Design the front cover ring of a small suction fan's impeller. It closes the blade channels, so that air cannot slip over the blades.

Datum: the front face of the impeller's back plate, on the axis; heights are toward the inlet.
- Impeller: ABS, nine blades out to a radius of 27.1 mm, plate radius 27.5 mm. The blades' front edges are 4.9 mm high at the 27.5 mm radius and rise inward at 20° to a radius of 14.1 mm.
- Housing: its front wall is at 12.9 mm. Round the inlet a fixed ring, 26.4 mm across outside, hangs down to 11.4 mm. The side wall leaves a radius of 29 mm.
- Speed 15,000 rpm, at a pressure of 800 Pa.
- Air that leaks back from rim to inlet is lost suction, so keep it small.
- It turns with the blades for the life of the fan and must not rattle loose. 60,000 a year.

The ring is moulded in ABS, the same plastic as the blades, so that it can be welded to their edges. A two-plate mould parted at the outer edge is enough, because the shape is a plain body of revolution.

The cone follows the blades at 20° and ends flush with the back plate at a radius of 27.5 mm. It is 1.3 mm thick, measured along the axis. At the rim the speed is 43 m/s, and the hoop stress is about 1,050 x 43² = 2 MPa, which is low for ABS.

Against leakage, a neck stands up round the eye, 27.6 mm across inside and 1.2 mm thick. It reaches 12.2 mm and so overlaps the housing's fixed ring by 0.8 mm. Air that leaks back must turn through a gap of 0.6 mm beside the ring and 0.7 mm under the front wall. Smaller gaps would leak less, but the neck could touch if the impeller runs out of true.

The part in build123d (millimetres):

```python
"""Impeller shroud. z points toward the inlet; z = 0 lies 6.1 mm behind the front face of the back plate."""

import math
from build123d import *

FAN_DEPTH = 19
FAN_EYE = 24
IMPELLER_R = 27.5
SHROUD_Z = 11
SHROUD_SLOPE = 20


def lean(angle):
    return math.tan(math.radians(angle))


def outline(points):
    return Face(Wire.make_polygon([Vector(*p) for p in points]))


def turned(points):
    """A profile in radius and height, turned about z."""
    return Solid.revolve(Rot(90, 0, 0) * outline(points), 360, Axis.Z)


def shroud_z(r):
    return SHROUD_Z + (IMPELLER_R - r) * lean(SHROUD_SLOPE)


eye, r = FAN_EYE / 2 + 1.8, IMPELLER_R
with BuildPart() as shroud:
    add(turned([(eye, shroud_z(eye)), (r, SHROUD_Z), (r, SHROUD_Z + 1.3), (eye + 1.2, shroud_z(eye + 1.2) + 1.3), (eye + 1.2, FAN_DEPTH - 0.7), (eye, FAN_DEPTH - 0.7)]))

result = shroud.part
```
